Where a ceiling fan's rod enters the motor housing there is a casting with pins and screws that nobody should see. This part hides it. Datum: the housing's flat top.

The casting rises 53.2 mm and stays within 27 mm of the axis, screw heads included. Around it, three screws with heads 8 mm wide and 3.1 mm high stand on a 57 mm circle.

The 25.4 mm rod leaves through a rubber grommet, which fits a 32 mm hole and has a 1.5 mm lip on each side. Its grip on the rod holds the part in place; the fitter slides the part up the rod to reach the pins.

A switch that users must reach begins 46 mm from the axis. No load but its own weight. Damp rooms, seen from all sides. 30,000 are needed each year.

The screw heads reach 32.5 mm from the axis and the switch starts at 46, so I make the cup 68 mm across: 0.7 mm clear of the heads inside, and 12 mm left for a finger at the switch.

It carries nothing, so 0.8 mm drawing steel will do, powder coated. The top stands 56 mm above the housing. Under the sheet and the grommet's lip that leaves 0.5 mm over the casting. The lower rim ends 0.2 mm above the housing.

A cup this deep needs a blank of about 141 mm, twice its own diameter, which is too much for one draw; it takes two. The corner radius is 2.8 mm, three and a half thicknesses. The 32 mm grommet hole is pierced after drawing, and the rim is trimmed level.

The part in CadQuery (millimetres):

```python
"""Coupling cover. Z = 0 is the outside of its top, 56 mm above the housing's flat top; the wall runs down from there."""

import cadquery as cq

COVER_Z = 254
HOUSING_Z = 198
SHELL = 0.8
COUPLING_COVER = [(0, 0, 0), (34, 0, 2.8), (34, HOUSING_Z + 0.2 - COVER_Z, 0)]
GROMMET_HOLE = 32


def drawn(outside):
    """A round shell of sheet, with its rim trimmed level."""
    radius, _, corner = outside[1]
    rim_z = outside[-1][1]
    return (
        cq.Workplane("XY")
        .circle(radius)
        .extrude(rim_z)
        .faces(">Z")
        .edges()
        .fillet(corner)
        .faces("<Z")
        .shell(-SHELL)
    )


cover = drawn(COUPLING_COVER).faces(">Z").workplane(origin=(0, 0, 0)).hole(GROMMET_HOLE)

result = cover
```
